A pressure gauge on a refrigeration compressor needs something in its inlet to blunt the pulses before they reach the sensing element. The gauge is a dead end, so there is no steady flow. The inlet is a 3.3 mm bore in a brass spigot, 6 mm across. From the spigot's end face it is tapped M4 to a depth of 6.1 mm. Nothing may stand out beyond that face, because the valve closes over it. The medium is R12 with mineral oil, from vacuum to 24 kgf/cm², tested at 30. Service people must be able to take the piece out with a screwdriver and clean it. We need 10,000 a year.

The piece is an M4 plug, 5 mm long, so it sits flush in the 6.1 mm thread with room behind. It has no shoulder to tighten against, so a low-strength thread locker that withstands R12 and oil keeps it there against the compressor's vibration, and still lets a screwdriver turn it out. It is turned from free-cutting brass, which suits R12 and matches the spigot.

A 0.6 mm bore does the work. Its area is (3.3 / 0.6)² = 30 times smaller than the inlet's. Drilling 0.6 mm through the full 5 mm would be over eight diameters deep. A 1.5 mm counterbore, 2.5 mm deep from the inner end, halves that.

The outer end has a screwdriver slot 1 mm wide and 0.8 mm deep, which leaves 1.7 mm of fine bore. Chamfers of 0.45 mm bring both ends down to 3.1 mm, just under the thread's root, so the plug starts easily.

The part in CadQuery (millimetres):

```python
"""Restrictor. z = 0 is its inner end; the slotted end, at z = 5, lies flush with the spigot's end face."""

import cadquery as cq

M4 = 4
PLUG_D = M4
PLUG_L = 5
PLUG_EDGE = 0.45
PLUG_BORE, PLUG_CUP_D, PLUG_CUP_L, PLUG_SLOT = 0.6, 1.5, 2.5, (1, 0.8)


def bore(d, z0, z1):
    return cq.Workplane("XY", origin=(0, 0, z0)).circle(d / 2).extrude(z1 - z0)


def driver_slot(z, width, depth):
    return cq.Workplane("XY", origin=(0, 0, z)).rect(10, width).extrude(-depth)


plug = (
    cq.Workplane("XY")
    .circle(PLUG_D / 2)
    .extrude(PLUG_L)
    .edges("%CIRCLE")
    .chamfer(PLUG_EDGE)
    .cut(bore(PLUG_BORE, 0, PLUG_L))
    .cut(bore(PLUG_CUP_D, 0, PLUG_CUP_L))
    .cut(driver_slot(PLUG_L, *PLUG_SLOT))
)

result = plug
```
